Someone standing in an air shower changes a HEPA filter at arm's length, inside a side case. Before it is clamped, the filter needs something to rest on.

- The filter is 600 mm wide, 600 high and 120 deep, and weighs 5.2 kg. It is pushed back against an upright steel seat.
- Take the seat's face and the filter's underside as datums. The filter's gasket is 6 thick free and 4 when clamped.
- The support is fixed to the seat below the filter, and no screw may pierce the seat. The seat is flat there for 200 downward.
- Clamp rods pass 290 to each side of the middle.
- At this height, nozzles begin 170 in front of the seat.
- The filter is slid in blind, and its edge must not catch.
- It stands in the clean air after the filter, so nothing may flake or rust.
- 600 a year.

A short angle does this job: a foot on the seat and a flat to slide on. I fold it from 1.52 mm stainless 304, laser cut, 200 long, which stays well clear of the clamp rods. The foot is 35 high, for spot welds.

The flat reaches 120 from the seat. The filter's centre of mass, about 66 out while the gasket is free, therefore lies over it before the clamps are on. The free edge then turns down by 30 degrees over 15 mm. This lead-in lifts a filter that arrives a little low, and it ends 133 out, short of the nozzles.

The weight is 51 N. At 66 from the foot it bends the sheet by 51 x 66 / 77 mm3 = 44 MPa, and the tip sinks by about 1 mm. That is acceptable, since the clamps later hold the filter.

The model, in FreeCAD:

```python
"""Filter shelf. The filter is set down on it, and pushed home against the seat."""

import math
import FreeCAD as App
import Part
from FreeCAD import Vector

STOUT = 1.52
SILL = 35
GUIDE_L = 200
SHELF_W = 120
GUIDE_FLARE = 15
GUIDE_FLARE_ANGLE = 30


def sheet_section(points, t):
    """The section of a bent sheet. The points are the sharp corners of one face, and the metal lies to their left."""
    points = [Vector(x, 0, z) for x, z in points]
    ways = [(b - a).normalize() for a, b in zip(points, points[1:])]
    lefts = [Vector(-w.z, 0, w.x) for w in ways]
    sides = []
    for face in (0, t):
        side = []
        last = points[0] + lefts[0] * face
        for k, corner in enumerate(points[1:-1]):
            reach = 2 * t if lefts[k].dot(ways[k + 1]) > 0 else -t
            middle = (lefts[k] + lefts[k + 1]).normalize()
            centre = corner + middle * (reach / middle.dot(lefts[k]))
            arc = [centre + way * (face - reach) for way in (lefts[k], middle, lefts[k + 1])]
            side.append(Part.LineSegment(last, arc[0]).toShape())
            side.append(Part.Arc(*arc).toShape())
            last = arc[2]
        side.append(Part.LineSegment(last, points[-1] + lefts[-1] * face).toShape())
        sides.append(side)
    start, end = [Part.LineSegment(points[k], points[k] + lefts[k] * t).toShape() for k in (0, -1)]
    return Part.Face(Part.Wire(sides[0] + [end] + sides[1][::-1] + [start]))


def fold(points, t, length):
    """A length of bent sheet, half of it to each side of the XZ plane."""
    section = sheet_section(points, t)
    section.translate(Vector(0, -length / 2, 0))
    return section.extrude(Vector(0, length, 0))


def filter_angle(reach):
    """An angle on the seat, flared at its free edge."""
    flare = math.radians(GUIDE_FLARE_ANGLE)
    tip = (-reach - GUIDE_FLARE * math.cos(flare), -GUIDE_FLARE * math.sin(flare))
    return fold([(0, -SILL), (0, 0), (-reach, 0), tip], STOUT, GUIDE_L)


result = filter_angle(SHELF_W)
Part.show(result)
```
